A pool robot needs an outer cover for each flank, 40,000 a year, which also houses the ends of its front and rear wheels. Measured from the floor under the robot's middle, with x outward, y along travel and z up, the wheels, 76 mm across with their tracks, stand at y ±150, z 39; their end screws reach x 204.1. Supports for the cover end at x 205.5, at y ±118, z 55, and at x 185, at y ±78, z 186. A corner cap snaps on at each end with three hooks, at |y|, z of 91.5, 74; 170.5, 61; and 164.5, 39, which catch on faces at x 202. Another cover, the shoulder cover, begins at z 203; its gate leaves a scar on its lower edge at y 0. The robot's front and rear covers follow an arch, HOOD in the program, and their edges reach 12 mm in from it along the flank. The robot may be 480 mm wide. Expect sun, chlorine and bumps against pool walls, and no screw may show.

Sun and a large visible surface call for ASA, injection moulded with a 3 mm wall. Flank and both wheel pods are one piece, which saves the seams between them. A 6 mm outside radius runs the flank into the pods.

The pod floors lie at x 205.5 to 208.5, which leaves 1.4 mm over the wheels' end screws. Each floor takes one screw from outside, later hidden by the corner cap. The upper two screws come from inboard into long bosses whose holes stop short of the visible skin.

Slots in the pod floors admit the caps' hooks, and ribs behind them carry the catch faces at x 202. The pod's end is cut back for the cap's skirt with a 0.3 mm seam. The top edge stops about 0.2 mm under the next cover. A shallow strip, 0.9 mm deep, is sunk along the skirt.

The model, in FreeCAD:

```python
"""Side cover."""

import math

import FreeCAD as App
import Part
from FreeCAD import Vector

WALL = 3
LEAST_DRAFT = 0.6
SEAM = 0.3
PILOT = 2.9
CLEAR = 3.9
BOSS = 7.6
HOOD_SIDE = 212
HOOD = [(0, 281, 0, 269), (33, 276, 27, 265), (58, 264, 46, 256.5), (89, 243, 72, 237), (132, 202, 106.5, 202),
        (147, 181, 119.5, 181), (164, 146, 133, 146), (178, 101, 144.5, 101), (187, 63, 151, 63)]
SHOULDER_Z = 203
LIP = 12
FLANK = [(200.5, 13), (201.5, 23), (203, 37), (203, 63), (203, 101), (204.5, 121), (209.5, 141), (214, 161), (215, 183), (215, 218), (214.5, 278)]
FLANK_CROWN, SKIRT_Z = 3, 22  # the flank falls away by the crown at each end
SKIRT_STEP, STEP_DEPTH = [(76, 15), (60, 35, 9)], 0.9  # half of the sunken strip along the skirt, as (y, z)
CAP = [(82, 70, 11), (88, 85, 11), (102, 93, 11), (121, 95, 10.5), (141, 92.5, 8.5), (160, 87.5, 8), (174, 79, 8.5), (179, 60, 7.5),
       (173, 39, 7), (157, 23, 7.5), (137, 25, 10), (118, 31, 11), (100, 41, 11), (87, 55, 11)]
POD = [(218, -0.45, 1.4), (211.5, 0.24, 1.27), (204, 0.78, 1.1), (194, 1.08, 1), (148, 1.29, 1)]  # x, share of the spread, wall across the axle
POD_TOP, POD_FLOOR, POD_EDGE, FENDER_X = 211.5, 208.5, 196.5, 153
CAP_SKIRT_Z = 82.5
CAP_HOOKS = [(91.5, 74, 1), (170.5, 61, -1), (164.5, 39, -1)]  # y, z, the way the barb points
CAP_CATCH_X = 202
POD_SCREW = (118, 55)
PANEL_X = 182
COVER_SCREWS = [(78, 186), (-78, 186)]
X = Vector(1, 0, 0)
Y = Vector(0, 1, 0)


def tan(degrees):
    return math.tan(math.radians(degrees))


def at_x(x):
    """Sketch plane with coordinates (y, z)."""
    return lambda p: Vector(x, p[0], p[1])


def at_y(y):
    """Sketch plane with coordinates (x, z)."""
    return lambda p: Vector(p[0], y, p[1])


def sketch(plane, points):
    """A closed wire through corners (u, v) or (u, v, radius)."""
    corners, edges, ends = [Vector(*p[:2]) for p in points], [], []
    for k, p in enumerate(corners):
        radius = points[k][2] if len(points[k]) > 2 else 0
        if not radius:
            ends.append((p, None, p))
            continue
        back, on = (corners[k - 1] - p).normalize(), (corners[(k + 1) % len(corners)] - p).normalize()
        half = back.getAngle(on) / 2
        reach = radius / math.tan(half)
        middle = p + (back + on).normalize() * (radius * (1 / math.sin(half) - 1))
        ends.append((p + back * reach, middle, p + on * reach))
    for (a, middle, b), following in zip(ends, ends[1:] + ends[:1]):
        if middle is not None:
            edges.append(Part.Arc(plane(a), plane(middle), plane(b)).toShape())
        if (following[0] - b).Length > 1e-6:
            edges.append(Part.LineSegment(plane(b), plane(following[0])).toShape())
    return Part.Wire(edges)


def curved(plane, curve, corners):
    """A closed wire of a spline through curve and straight lines through corners."""
    spline = Part.BSplineCurve()
    spline.interpolate([plane(p) for p in curve])
    run = [plane(p) for p in [curve[-1], *corners, curve[0]]]
    return Part.Wire([spline.toShape(), *(Part.LineSegment(a, b).toShape() for a, b in zip(run, run[1:]))])


def rect(u0, u1, v0, v1):
    (u0, u1), (v0, v1) = sorted((u0, u1)), sorted((v0, v1))
    return [(u0, v0), (u1, v0), (u1, v1), (u0, v1)]


def shifted(points, by, closed=False):
    """The points moved to the left of their run by a distance, or by one distance each."""
    out, last = [], len(points) - 1
    for k, p in enumerate(points):
        d = by[k] if isinstance(by, list) else by
        before = points[k - 1] if closed or k else None
        after = points[(k + 1) % len(points)] if closed or k < last else None
        ways = [(Vector(*b[:2]) - Vector(*a[:2])).normalize() for a, b in ((before, p), (p, after)) if a and b]
        way = (ways[0] + ways[-1]).normalize()
        reach = d / way.dot(ways[0])
        out.append((p[0] - way.y * reach, p[1] + way.x * reach))
    return out


def both_sides(half):
    """A curve that starts on the axis, with its mirror image before it."""
    return [(-u, v) for u, v in half[:0:-1]] + list(half)


def pad(outline, way):
    """A prism on a sketch."""
    return Part.Face(outline).extrude(way)


def peg(start, way, length, d, draft=0):
    """A pin, boss or hole of diameter d at its start, narrowing by the draft."""
    if draft:
        return Part.makeCone(d / 2, d / 2 - length * tan(draft), length, Vector(*start), way)
    return Part.makeCylinder(d / 2, length, Vector(*start), way)


def pilot(start, way, depth):
    """The cored hole in which a 3.5 screw forms its thread."""
    return peg(start, way, depth, PILOT, LEAST_DRAFT)


def brick(x0, x1, y0, y1, z0, z1):
    return Part.makeBox(x1 - x0, y1 - y0, z1 - z0, Vector(x0, y0, z0))


def skin(outlines, ruled=False):
    return Part.makeLoft(outlines, True, ruled, False, 8)


def arch(x):
    """Half of the hood's arch at x, from the ridge down."""
    share = (x / HOOD_SIDE) ** 2
    return [(y0 + (y1 - y0) * share, z0 + (z1 - z0) * share) for y0, z0, y1, z1 in HOOD]


def hood(depth=0):
    """All that lies more than depth under the hood."""
    def section(x):
        curve = shifted(both_sides(arch(x)), -depth)
        return curved(at_x(x), curve, [(curve[-1][0], 0), (curve[0][0], 0)])
    return skin([section(x) for x in (-225, -112.5, 0, 112.5, 225)])


def flank(depth=0):
    """All that lies more than depth behind the side face."""
    def section(y):
        fall = FLANK_CROWN * (y / 160) ** 2
        curve = shifted([(x - fall * min(max((z - 60) / 120, 0.25), 1), z) for x, z in FLANK], depth)
        return curved(at_y(y), curve, [(140, curve[-1][1]), (140, curve[0][1])])
    return skin([section(y) for y in (-170, 0, 170)])


def cap_outline(x, end, share=0.0, grow=0.0):
    """The corner cap's outline at x, spread out toward the pod's foot; end is 1 at the rear and -1 at the front."""
    points = shifted(CAP, [spread * share + grow for _, _, spread in CAP], True)
    spline = Part.BSplineCurve()
    spline.interpolate(Points=[Vector(x, end * y, z) for y, z in points], PeriodicFlag=True,
                       Parameters=[float(k) for k in range(len(CAP) + 1)])
    return Part.Wire([spline.toShape()])


def pod(end, depth=0):
    """The pod over a wheel; inboard, its top runs on as the fender."""
    sections = [cap_outline(x, end, share, -depth * wall) for x, share, wall in POD]
    sides = [f for part in (sections[:-1], sections[-2:]) for f in skin(part).Faces if not isinstance(f.Surface, Part.Plane)]
    shell = Part.makeCompound([Part.Face(sections[0]), *sides, Part.Face(sections[-1])])
    shell.sewShape()
    solid = Part.Solid(shell)
    if not solid.isValid():
        solid.fix(1e-7, 1e-7, 1e-3)
    return solid


def cap_sector(end, grow=0):
    """The end of a pod that its cap wraps round."""
    def section(x, narrow):
        g = grow - narrow
        return sketch(at_x(x), [(end * y, z) for y, z in [(150 - g, CAP_SKIRT_Z + g), (200, CAP_SKIRT_Z + g), (200, 0), (168 - g, 0), (150 - g, 29)]])
    return skin([section(190, 2.5), section(220, -0.5)], True)


def side_cover_keep():
    """What the side cover keeps of the skin, seen from the front."""
    edge = [(POD_EDGE, 0), (POD_EDGE, 80.5), (194, 83.5), (FENDER_X, 86, 7), (FENDER_X, 109), (178, 114), (190, 125), (203, 153),
            (206, SHOULDER_Z - SEAM)]
    return pad(sketch(at_y(210), edge + [(230, SHOULDER_Z - SEAM + 0.4), (230, 0)]), Y * -420)


def side_cover_body(depth=0):
    panel = flank(depth).common(hood(LIP + SEAM + depth)).common(brick(145, 230, -200, 200, SKIRT_Z if not depth else 12, 230))
    pods = [pod(end, depth).common(brick(150, POD_FLOOR - depth if depth else POD_TOP, -200, 200, -10, 130)) for end in (1, -1)]
    return panel.fuse(pods)


def blended(depth, radius):
    """The side cover's body with the flank running smoothly into the pods."""
    body = side_cover_body(depth)

    def on_flank(edge):
        p = edge.valueAt(edge.getParameterByLength(edge.Length / 2))
        return 199 < p.x + depth < 205 and 30 < p.z < 110 and abs(p.y) < 115

    return body.makeFillet(radius, [e for e in body.Edges if e.Length > 30 and isinstance(e.Curve, Part.BSplineCurve) and on_flank(e)])


def cap_relief(end):
    """Where the pod gives way to the cap's skirt."""
    return cap_sector(end, SEAM).cut(pad(cap_outline(185, end, grow=-3.5), X * 40))


def hook_slot(y, z, way):
    """Opening in the pod's floor for a hook of the cap: the barb catches behind its inner edge."""
    return rect(y - way * (5 if abs(y) < 150 else 8), y - way * 1.9, z - 4.3, z + 4.3)


def gate_pocket(y):
    """Room behind the seam of side and shoulder cover for the scar of the other one's gate"""
    return brick(210, 214.1, y - 5, y + 5, SHOULDER_Z - 1, SHOULDER_Z + 1)


cover = blended(0, 6).cut(blended(WALL, 5))
cover = cover.common(side_cover_keep())

# the sunken strip, its sides sloping in by 30 degrees
strip = SKIRT_STEP + [(-y, *rest) for y, *rest in SKIRT_STEP[::-1]]
inset = 5 * tan(30)
strip_foot = [(*p, *(r - inset for r in corner[2:])) for p, corner in zip(shifted(strip, inset, True), strip)]
cover = cover.cut(skin([sketch(at_x(204), strip), sketch(at_x(204 - 5), strip_foot)], True).cut(flank(STEP_DEPTH)))

cover = cover.cut([pad(cap_outline(POD_FLOOR, end, grow=1.3), X * 6) for end in (1, -1)])  # seats of the caps
hooks = [(end * y, z, end * way) for end in (1, -1) for y, z, way in CAP_HOOKS]
ribs = [sketch(at_x(POD_FLOOR - 1), rect(y - way * 2.4, y + way * 0.4, z - 3.8, z + 3.8)) for y, z, way in hooks]  # catches
cover = cover.fuse([pad(rib, X * (CAP_CATCH_X - POD_FLOOR + 1)) for rib in ribs])
cover = cover.cut([pad(sketch(at_x(CAP_CATCH_X - 1), hook_slot(*hook)), X * 12) for hook in hooks])
cover = cover.cut([peg((POD_FLOOR - 4, end * POD_SCREW[0], POD_SCREW[1]), X, 6, CLEAR) for end in (1, -1)])
cover = cover.fuse([peg((212.2, y, z), -X, 212.2 - PANEL_X - WALL, BOSS + 0.4, LEAST_DRAFT) for y, z in COVER_SCREWS])
cover = cover.cut([pilot((PANEL_X + WALL, y, z), X, 25.5) for y, z in COVER_SCREWS])
cover = cover.cut(gate_pocket(0))
cover = cover.cut([cap_relief(end) for end in (1, -1)])

result = cover
Part.show(result)
```
